Four solvent channels pass through gas-permeable coils in a vacuum chamber. Design the plate that closes the chamber and leads each channel in and out.

Work from the chamber's axis. The chamber's mouth is 50 mm wide, in a flat flange 66 mm square with screw holes at ±27 mm both ways; M3 screws pass through plate and flange into the bulkhead behind. An O-ring 56 × 2 mm seals plate to flange.

Each coil has two tube ends 16 mm apart, and the four coils lie side by side. All tubes are 1/16 inch with 1/4-28 flat-bottomed fittings, inside the chamber as well as outside. Their nuts are 8 mm wide and tightened by finger.

The vacuum pulls with up to 0.1 MPa. The liquids are water, methanol, ethanol and acetonitrile, at low pressure. 2,000 plates a year.

The plate touches every solvent and holds sixteen threads, so I mill it from PEEK, which bears all four liquids and takes a clean thread.

Each channel end has a port on the outside and another straight behind it on the chamber side. Both are 7 mm deep. A plate 16 mm thick leaves 2 mm between their floors, with a 1 mm hole through it. Straight bores need no plugs and hold little liquid.

The rows are 11 mm apart, which leaves 3 mm between nuts, and the outermost nut stays 22.3 mm from the axis, inside the mouth's 25 mm radius. The outline matches the 66 mm flange.

The O-ring lies in a groove 2.7 mm wide and 1.55 deep, so it is squeezed by 22 %. The vacuum's pull, about 260 N over the ring's circle, only presses the plate harder on its seat. Four 3.4 mm holes take the screws outside the ring.

The model, in OpenSCAD:

```openscad
// Port plate. z runs outward along the chamber's axis from the bulkhead's face;
// the chamber's flange is 5 thick, so the plate sits on it at z = 5.

$fn = 96;

PLATE_SIDE = 66;
PLATE_TOP = 21;
CHAMBER_T = 5;
RING_R = 29;
eps = 0.01;

// A bore from its mouth at the origin, up along +z.
module bore(d, depth) {
    translate([0, 0, -eps])
        cylinder(d = d, h = depth + eps);
}

// 1/4-28 flat-bottomed port
module flat_port() {
    bore(5.45, 7);
    bore(6.35, 5.6);
}

DEGASSER_BOLTS = 54;
CHANNELS = [-16.5, -5.5, 5.5, 16.5];
LEG_X = 8;  // half the distance between a coil's tube ends
RING_GROOVE = [2.7, 1.55];  // for an O-ring 56 x 2

module degasser_ports() {
    for (x = [-LEG_X, LEG_X], y = CHANNELS)
        translate([x, y, 0]) {
            translate([0, 0, PLATE_TOP])
                mirror([0, 0, 1]) {
                    flat_port();
                    bore(1, 9.3);
                }
            translate([0, 0, CHAMBER_T])
                flat_port();
        }
}

module degasser_bolts() {
    for (x = [-1, 1], y = [-1, 1])
        translate([x * DEGASSER_BOLTS / 2, y * DEGASSER_BOLTS / 2, CHAMBER_T])
            bore(3.4, PLATE_TOP - CHAMBER_T + eps);
}

module ring_groove() {
    translate([0, 0, CHAMBER_T - eps])
        linear_extrude(RING_GROOVE[1] + eps)
            difference() {
                circle(RING_R + RING_GROOVE[0] / 2, $fn = 192);
                circle(RING_R - RING_GROOVE[0] / 2, $fn = 192);
            }
}

difference() {
    translate([-PLATE_SIDE / 2, -PLATE_SIDE / 2, CHAMBER_T])
        cube([PLATE_SIDE, PLATE_SIDE, PLATE_TOP - CHAMBER_T]);
    degasser_ports();
    degasser_bolts();
    ring_groove();
}
```
